- Marks a sensor socket on the side of a robot's controller, so that pupils find the right one. Colour tells socket types apart.
- Datum: the case's lower edge, z = 0, on the socket's centre line.
- Socket window: 11.4 mm wide from z = 7.15 to 13.45, with a key notch 4.4 wide above it, up to z = 15.
- The wall is flat up to z = 24.8. Neighbouring sockets are at least 15.8 apart, and each gets a label.
- The cover can give it a flat seat at least 0.29 deep; it must not stand out of the wall, where fingers would peel it.
- Plugs go in and out daily.
- 25,000 a year.

A thin film with its own adhesive does this without a tool in the mould. I take PET, 0.25 mm thick with its 0.05 of adhesive, so it lies below the wall even where the seat is only 0.29 deep. PET resists the rubbing of plugs better than paper.

The outline is 14.2 mm wide, which leaves 1.6 between neighbours at a pitch of 15.8. It runs from z = 1.4 to 23.3, inside the flat part of the wall. The socket sits low in it, so 8.3 mm stay free above the key notch for a marking.

The opening follows the window and its notch, so the label also shows which way up a plug goes. Beside the window 1.4 mm of film remain, enough to handle in one piece. Corners are rounded at 2 mm, as sharp ones lift first. An engraved die cuts outline and opening in one stroke; bent steel rule, 0.7 mm thick, would leave only 0.7 of its board between the two cuts.

The model, in build123d:

```python
"""Sensor label, drawn flat: y is the height over the case's lower edge (the brief's z), and z points out of the wall."""

from collections import namedtuple
from functools import cache
from build123d import *

PITCH = 2.54
PORT_Z = 10.3
PORT_H = 6
PORT_KEY = (4.4, 1.7)
Port = namedtuple("Port", "pins_along rows pitch mouth label")  # label: length, lower and upper z
PORT_KINDS = {"sensor": Port(4, 2, PITCH, 11.2, (14.2, 1.4, 23.3)), "wide": Port(5, 2, PITCH, 13.8, (16.2, 1.4, 23.3)),
              "motor": Port(4, 1, 2.5, 11.2, (13.4, 5.4, 22.5))}  # the motor socket takes a JST XH plug
LABEL_T = 0.25
LABEL_R = 2


def rounded(length, width, r, at=(0, 0)):
    face = Face.make_rect(length, width)
    return Pos(*at) * face.fillet_2d(r, face.vertices())


@cache
def port_window(kind):
    port = PORT_KINDS[kind]
    with BuildSketch() as outline:
        with Locations((0, PORT_Z)):
            Rectangle(port.mouth + 0.2, PORT_H + (0.3 if port.rows == 2 else 1.2))
        if port.rows == 2:
            with Locations((0, PORT_Z + PORT_H / 2)):
                Rectangle(PORT_KEY[0], 2 * PORT_KEY[1])
    return outline.face()


def label_outline(kind, more=0.0):
    length, low, high = PORT_KINDS[kind].label
    return rounded(length + 2 * more, high - low + 2 * more, LABEL_R, (0, (low + high) / 2))


kind = "sensor"

with BuildPart() as film:
    with BuildSketch():
        add(label_outline(kind))
        add(port_window(kind), mode=Mode.SUBTRACT)
    extrude(amount=LABEL_T)

result = film.part
```
